An upright aluminium profile is screwed to a plate and a small bracket through two slots in its back. We need the threads inside each slot, and they must be in place when the screws arrive, because nobody can reach in.

The slot is 230 mm long and 7.4 mm wide inside, 3.2 mm deep behind a 1.6 mm lip with a 4.4 mm opening. Its lower end is closed by an end plate; that is the datum. M4 screws come in at 34.25, 42.25, 148.25, 156.25 and 191 mm above it. They reach 4 mm in from the profile's back face, the top one 3.7 mm.

The worst load is about 100 N of pull on a screw, besides its tightening. The unit runs indoors and dry. Two slots a machine make 600 a year.

Loose nuts would slide to the bottom of an upright slot. One bar with all five threads stands on the end plate instead, and that alone puts every thread at its height.

The bar is 197 mm long, which leaves 6 mm beyond the top thread. At 7 mm wide it slides in the 7.4 mm slot but can't turn. It is laser cut from S355 sheet, then drilled and tapped M4, and zinc plated.

The thickness follows from the screws. Of their 4 mm reach the lip takes 1.6 mm, so the lower four fill a 2.28 mm sheet with thread, 3.88 mm in all; the top one stops 0.2 mm short. That is about three turns of M4. In steel this is ample for 100 N; in aluminium three turns would strip sooner under tightening.

CAD program (CadQuery, mm):

```python
"""Nut bar, lying along x; its end at x = 0 stands on the end plate."""

import cadquery as cq

WIDTH = 40
SHORT = 230
BED = 14
SLOTS = (-15, 15)
BLOCK_H = 14
CARRIAGE_W = 48
CARRIAGE_H = 37
CARRIAGE_Z = BED + BLOCK_H
TABLE = CARRIAGE_Z + CARRIAGE_H
FOOT_T = 6
BEAM_PITCH = CARRIAGE_W + 0.5
ANGLE_BASE = 8
ADAPTER_HOLES = [(y, z) for y in SLOTS for z in (-61, -53, 53, 61)]
Z_TOP = 258  # upper end of the upright profile, measured from the machine's bench
SHEET = 2.28
ARM_TOP = 261
ARM_HOLES = [(y, -42) for y in SLOTS]
BEAM_Z = FOOT_T + TABLE + ANGLE_BASE + WIDTH / 2
MIDDLE_Z = BEAM_Z + BEAM_PITCH / 2
BAR_L, BAR_W = 197, 7
BAR_HOLES = [(level + z - Z_TOP + SHORT, 0) for level, holes in ((MIDDLE_Z, ADAPTER_HOLES), (ARM_TOP, ARM_HOLES)) for y, z in holes if y > 0]

bar = (
    cq.Workplane("XY")
    .box(BAR_L, BAR_W, SHEET, centered=(False, True, False))
    .faces(">Z")
    .workplane(origin=(0, 0, SHEET))
    .pushPoints(BAR_HOLES)  # tapped M4
    .hole(4)
)

result = bar
```
